- Cuts rolled dough, up to 15 mm thick, against a board. Five work side by side in one hand tool.
- Datum: the axle's centre.
- Turns freely on a fixed 5.8 mm sleeve.
- Runs in a 1.0 mm slit in its holder, which guides it on both faces near the hub.
- The holder's eye reaches 5 mm below the axle and must stay clear of the dough.
- Above the axle, the holder closes over the rim at a radius of about 29.2 mm.
- Load: 12 N down.
- Butter, fruit acid, hot water and detergent; it must stay sharp and not rust.
- 250,000 a year.

Radius is bounded on both sides: at least 20 mm, to keep the eye above 15 mm of dough, and less than 29 mm, to turn inside the holder. At 55 mm diameter there is 22.5 mm under the eye and about 1.7 mm over the rim.

A plain disc 0.8 mm thick has 0.1 mm a side in the slit, so the holder keeps it upright and it needs no hub. The 6.0 mm bore gives 0.2 mm of play on the sleeve.

The edge has to resist both wear and acid, so the material is 420 stainless strip, blanked soft and then hardened. The bevels are ground after hardening, which keeps the heat away from a finished edge. They run 1.8 mm in from the rim on both sides, 22 degrees included, and leave a 0.1 mm land, which is less easily nicked on the board than a feather edge.

The part in CadQuery (millimetres):

```python
"""Wheel."""

import cadquery as cq

ARM_T = 2
EYE_BORE = 3 * ARM_T
WHEEL_D, WHEEL_T, BEVEL, LAND = 55, 0.8, 1.8, 0.1  # the edge is 22 degrees included
AXLE_PLAY = 0.2
SLEEVE_D = EYE_BORE - AXLE_PLAY
WHEEL_BORE = SLEEVE_D + AXLE_PLAY

side = [(WHEEL_BORE / 2, WHEEL_T / 2), (WHEEL_D / 2 - BEVEL, WHEEL_T / 2), (WHEEL_D / 2, LAND / 2)]

result = (
    cq.Workplane("XZ")
    .polyline(side + [(r, -z) for r, z in reversed(side)])
    .close()
    .revolve(360, (0, 0, 0), (0, 1, 0))
)
```
